When a child pulls a ring of this toy hand, a block under the finger root should swing forward and press a soft pad, 18 mm square, on the thing held. The block turns on two fixed 3 mm round axles in line, each free between 6.55 and 9.25 mm from the middle plane. A lever drives it: seen from the axle line, the lever's pivot is 67 mm behind and 45.6 mm above, and the lever slopes 31° below forward at rest and 54° when pulled. Its straight slot takes a 3 mm cross pin anywhere from 44.5 to 58 mm from the pivot and pushes it with up to 16 N; the lever is 6 mm wide, and the strap end on it 12 mm. The maker needs 200,000 a year, and the block must go on without tools.

The slot sets the geometry. With the pin 33 mm from the axle, it travels from 48 to 58 mm from the lever's pivot, just inside the slot, and the block swings about 41°. At the start, 16 N at 33 mm gives about 40 N at the middle of the pad, 12.5 mm from the axle.

Two cheeks leave about 13.6 mm between them at the front and 14.3 mm at the pin, for the 12 mm strap end. Draft thins them from 2.2 mm at the front to 1.8 mm at the pin. They join in a front face nearly 20 mm high that takes the pad.

Each cheek ends in a square clip. Its jaws stand 2.4 mm apart and snap over the 3 mm axle. The mouth points about 100° away from the greatest load, so pressing on the pad doesn't open it.

The block is moulded in ABS, with one slide for the space between the cheeks. The pin's holes are 3.1 mm, with a keyway that keeps the pin from turning.

The part in CadQuery (millimetres):

```python
"""Rocker."""

import math
import cadquery as cq

SLIP = 0.1
PIN_LUG = 2.3
BARB = 0.3  # of each jaw that springs over a pin
PIN_D = 3
CURL = 0.75
BAR_AT = (-70, 24)
LEVER_OPEN = 31
LEVER_SHUT = 54
OUTER_ROCKER = ((-3, -21.6), 33, 188)
ROCKER_HALF, ROCKER_CHEEK, AXLE_D, CLIP_HALF, CLIP_SIDE, CLIP_MOUTH = 9, 2.2, 3, 3.3, 2.7, 122


def polar(radius, angle, about=(0, 0)):
    return (about[0] + radius * math.cos(math.radians(angle)), about[1] + radius * math.sin(math.radians(angle)))


def heading(a, b):
    return math.degrees(math.atan2(b[1] - a[1], b[0] - a[0]))


def rect(x0, x1, y0, y1, r=0):
    return [(x0, y0, r), (x1, y0, r), (x1, y1, r), (x0, y1, r)]


def outline(points):
    """A closed sketch through (x, y, radius) corners."""
    spots = [p[:2] for p in points]
    sketch = cq.Sketch().polygon(spots + spots[:1])
    for p in points:
        if len(p) > 2 and p[2]:
            sketch = sketch.reset().vertices(cq.selectors.NearestToPointSelector((p[0], p[1], 0))).fillet(p[2])
    return sketch.reset()


def lean(height, draft):
    return abs(height) * math.tan(math.radians(draft))


def pad(points, height, draft):
    """An outline drawn up from z = 0, narrowing by its draft."""
    return cq.Workplane("XY").placeSketch(outline(points)).extrude(height, taper=draft)


def turned(solid, angle):
    return solid.rotate((0, 0, 0), (0, 0, 1), angle)


def lever_slope(curl):
    return -(LEVER_OPEN + (LEVER_SHUT - LEVER_OPEN) * curl)


def rocker_turn(rocker, curl=CURL):
    """The turn of a rocker on its axle, with its pin in the lever's slot."""
    axle, reach, angle = rocker
    centres, off = math.dist(BAR_AT, axle), math.radians(lever_slope(curl) - heading(BAR_AT, axle))
    pin = polar(centres * math.cos(off) - math.sqrt(reach**2 - (centres * math.sin(off)) ** 2), lever_slope(curl), BAR_AT)
    return heading(axle, pin) - angle


OUTER_FACE = (9, -2.6, -22.4)
OUTER_ARM = [(-29, -23.3, 13), (-37.6, -2.9, 2), (-30.8, 0.9, 2), (-24.5, -12, 5), (-5.6, -8, 2)]
OUTER_RIB = [(-7.6, -10.2), (0.2, -23.6)]


def rocker_channel(face):
    """The room between the cheeks, which opens toward the lever."""
    reach, floor = 55, face - 2
    wide = ROCKER_HALF - ROCKER_CHEEK + lean(reach + face, 0.5)
    narrow = wide - lean(reach + floor, 0.5)
    return (
        cq.Workplane("XZ", origin=(0, 20, 0))
        .polyline([(-reach, -wide), (floor, -narrow), (floor, narrow), (-reach, wide)])
        .close()
        .extrude(60)
        .edges("|Y and >X")
        .fillet(1)
    )


rocker = OUTER_ROCKER
arm = OUTER_ARM
rib = OUTER_RIB

front, top, bottom = OUTER_FACE
gap = AXLE_D / 2 - BARB

# the half above the parting at z = 0
body = pad([(front, top, 0.6), (front, bottom, 1.4), *arm, (-1.2, -3), (2.4, top)], ROCKER_HALF, 0.6)
clip = pad(rect(-CLIP_HALF - 0.3, CLIP_HALF - 0.4, -CLIP_SIDE, CLIP_SIDE, 0.6), ROCKER_HALF, 0.6)
body = body.union(turned(clip, CLIP_MOUTH))
heel = pad(rect(-1.6, 1.6, -1.6, 1.6, 1.2), ROCKER_HALF, 0.6)  # heel at the rib's end
body = body.union(turned(heel, 45).translate((*rib[1], 0)))
ridge = pad(rect(0, math.dist(*rib) + 0.8, -0.9, 0.9, 0.8), 1.1, 10)
body = body.union(turned(ridge, heading(*rib)).translate((*rib[0], ROCKER_HALF - 0.3)))

body = body.mirror("XY", union=True)

# channel, axle hole and the clip's mouth
below = cq.Workplane("XY", origin=(0, 0, -ROCKER_HALF))
body = body.cut(rocker_channel(front))
body = body.cut(below.circle(AXLE_D / 2 + 0.1).extrude(2 * ROCKER_HALF))
mouth = (
    below.polyline([(gap, 0), (gap, 1.7), (gap + 0.8, CLIP_HALF), (-gap - 0.8, CLIP_HALF), (-gap, 1.7), (-gap, 0)])
    .close()
    .extrude(2 * ROCKER_HALF)
)
body = body.cut(turned(mouth, CLIP_MOUTH - 90))

# pin hole with the notch for its lug
lug = PIN_LUG + SLIP
seat = (
    below.circle((PIN_D + SLIP) / 2)
    .extrude(2 * ROCKER_HALF)
    .union(below.center(0, lug / 2).rect(1.4, lug).extrude(2 * ROCKER_HALF))
)
body = body.cut(turned(seat, lever_slope(CURL) - rocker_turn(rocker)).translate((*polar(*rocker[1:]), 0)))

result = body
```
